Design the block that anchors 43 strings at the tail of a zither. It is glued between back and top, in a space 32 mm high; the top is 4 mm thick.

Datum: x along the strings, y from their middle. The tail face is the line x = 3 + 0.0787y. The block's ends are flush with the edge of back and top, which runs in the bass from (-9.8, -163) to (25, -170) and on along x, and in the treble from (15.5, 159) to (77, 186.5) and on toward (160, 168); the corners at x = 25 and x = 77 are rounded to radii of 300 and 160 mm. Side rails butt against the block at x = 48, outside y = ±136, each with a round-nosed tongue 10 wide and 14 long at y = ±154. Two braces, 12 wide and 18 deep, lie under the top at y = ±45 and end at x = 40.

Strings, 6.35 mm apart, come over two steel rods in a bridge, which stands on the block along the tail face in a notch of the top. They pull up the tail face with 178 N each. Each loops on a 2.5 x 22 mm steel pin. Going down, a string drifts toward the bass by 0.078 × (depth below the top's surface + 6.7 mm).

Screws enter from above at (26, ±146.5), from below at (35, ±120), and at three places in the tail face, y = -131.6, -2 and 127.6, 27 mm below the top's surface. Yearly need: 2,000.

Forty-three pins in one face could split the wood, so the block is maple with its grain along y, and the pins stand in two rows, 12 and 18 mm below the top's surface. Within a row they are then 12.7 mm apart. Each hole is shifted 1.5 or 1.9 mm toward the bass to meet its string.

Pilots are 2.3 mm for a tight drive and 17 mm deep, which leaves 5 mm of pin for the loop. Mean bearing is 178/(2.5 × 17) = 4.2 MPa. The loop pulls at the hole's mouth, where a stiff pin bears about four times as hard, 17 MPa; drilled maple takes some 50 MPa under so thin a pin, and over half of that under a lasting pull. The holes slant 10 degrees, so that the outer ends point down and the upward pull draws each loop against the wood.

The block is 34 to 56 mm thick between the rails, because the tail face is skewed. Sockets for tongues and braces have 0.1 mm of glue gap a side and round ends that a router cutter leaves.

It is routed flat, then stood on an angle plate for the pin holes. Screw pilots are jig-drilled, 18 mm deep.

CAD program (CadQuery, mm):

```python
"""Tail block. Its underside is at z = 0, and the top's surface at z = 36."""

from math import cos, hypot, pi, radians, sin, tan
import cadquery as cq

NOTES = [41, *range(43, 85)]  # F2, then every semitone from G2 to C6
STRINGS = range(len(NOTES))
STRING_PITCH = 6.35
FRAME_T = 32
TOP_T = 4
TAIL_X = 3
SKEW = 4.5
BASS_CORNER, TREBLE_CORNER = -163, 159
OUTLINE = [(25, -170, 300), (160, -170, 0), (160, 168, 0), (77, 186.5, 160)]  # x, y, radius
ROOM_X = 48  # inner face of tail block
TONGUE_W, TONGUE_L, TONGUE_R, GLUE_GAP = 10, 14, 4.5, 0.1
TONGUE_Y = 154
BRACE_Y, BRACE_W, BRACE_H, HOUSED = 45, 12, 18, 8
FEET = [(35, -120), (35, 120)]
PILOT_D = 2.5
PILOT_DEPTH = 18
BRIDGE_H = 11
TAIL_BEVEL = 30
TAIL_ROD_X, SADDLE_X, SADDLE_D = 15.5, 1.5, 4  # from the tail face; the saddle rod stands proud of it, so no string rubs on its upper edge
SADDLE_Z = BRIDGE_H - (TAIL_ROD_X - SADDLE_X) * tan(radians(TAIL_BEVEL))
HITCH_PILOT = 2.3
HITCH_DEPTH = 17
HITCH_ROWS, HITCH_SLANT = (18, 12), 10  # mm below the top's surface, and degrees
COVER_SCREWS, COVER_SCREW_Z = (-130, 0, 130), 27
COVER_PILOT = 2.1
BANK_X = 109.5
HOLDER_Y = 146.5
LUG_SCREW_X = 83.5
COVER_Y = (TREBLE_CORNER + BASS_CORNER) / 2
HOLDER_SCREWS = [(BANK_X - LUG_SCREW_X, side * HOLDER_Y) for side in (1, -1)]


def string_y(i):
    return (i - (len(NOTES) - 1) / 2) * STRING_PITCH


def tail_x(y):
    return TAIL_X + y * tan(radians(SKEW))


def hitch_y(i):
    """The tail is skewed, so a hitch pin stands where its string's line, unrolled over both rods, meets its row."""
    unrolled = hypot(TAIL_ROD_X - SADDLE_X, BRIDGE_H - SADDLE_Z) + pi * SADDLE_D / 4 + SADDLE_Z + HITCH_ROWS[i % 2]
    return string_y(i) - (unrolled - TAIL_ROD_X) * sin(radians(SKEW))


def on_tail(y, below, slant=0):
    """A place on the tail face, so far below the top's surface, with z pointing out of the wood."""
    return (cq.Location((tail_x(y), y, FRAME_T + TOP_T - below))
            * cq.Location((0, 0, 0), (0, 0, 1), -SKEW)
            * cq.Location((0, 0, 0), (0, 1, 0), -90 - slant))


HITCH_PINS = [on_tail(hitch_y(i), HITCH_ROWS[i % 2], HITCH_SLANT) for i in STRINGS]
COVER_FIXINGS = [on_tail(COVER_Y + y * cos(radians(SKEW)), COVER_SCREW_Z) for y in COVER_SCREWS]


def block_blank():
    """The tail block, with pockets for the rails' tongues and housings for the braces."""
    block = (
        cq.Workplane("XY")
        .polyline([(tail_x(BASS_CORNER), BASS_CORNER), *[c[:2] for c in OUTLINE],
                   (tail_x(TREBLE_CORNER), TREBLE_CORNER)])
        .close()
        .extrude(FRAME_T)
    )
    for x, y, radius in OUTLINE:
        if radius:
            block = block.edges("|Z").edges(cq.selectors.NearestToPointSelector((x, y, FRAME_T / 2))).fillet(radius)
    block = block.intersect(cq.Workplane("XY").box(2 * ROOM_X, 400, FRAME_T, centered=(True, True, False)))

    tongues = (
        cq.Workplane("XY")
        .pushPoints([(ROOM_X, side * TONGUE_Y) for side in (-1, 1)])
        .slot2D(2 * (TONGUE_L + GLUE_GAP), TONGUE_W + 2 * GLUE_GAP)
        .extrude(FRAME_T)
    )
    block = block.cut(tongues)
    for side in (-1, 1):
        y = side * TONGUE_Y
        mouth = cq.selectors.BoxSelector((ROOM_X - 1, y - TONGUE_W, 0), (ROOM_X + 1, y + TONGUE_W, FRAME_T))
        block = block.edges("|Z").edges(mouth).fillet(TONGUE_R)

    housings = (
        cq.Workplane("XY", origin=(0, 0, FRAME_T))
        .pushPoints([(ROOM_X, side * BRACE_Y) for side in (-1, 1)])
        .slot2D(2 * HOUSED + BRACE_W + 2 * GLUE_GAP, BRACE_W + 2 * GLUE_GAP)
        .extrude(-BRACE_H)
    )
    return block.cut(housings)


# The pilots in the tail face run out past it, as the hitch pins slant
hitch_pilots = cq.Workplane("XY").pushPoints(HITCH_PINS).cylinder(2 * HITCH_DEPTH, HITCH_PILOT / 2, combine=False)
cover_pilots = cq.Workplane("XY").pushPoints(COVER_FIXINGS).cylinder(2 * PILOT_DEPTH, COVER_PILOT / 2, combine=False)
holder_pilots = (
    cq.Workplane("XY", origin=(0, 0, FRAME_T)).pushPoints(HOLDER_SCREWS).circle(PILOT_D / 2).extrude(-PILOT_DEPTH)
)
foot_pilots = cq.Workplane("XY").pushPoints(FEET).circle(PILOT_D / 2).extrude(PILOT_DEPTH)

result = block_blank().cut(hitch_pilots).cut(cover_pilots).cut(holder_pilots).cut(foot_pilots)
```
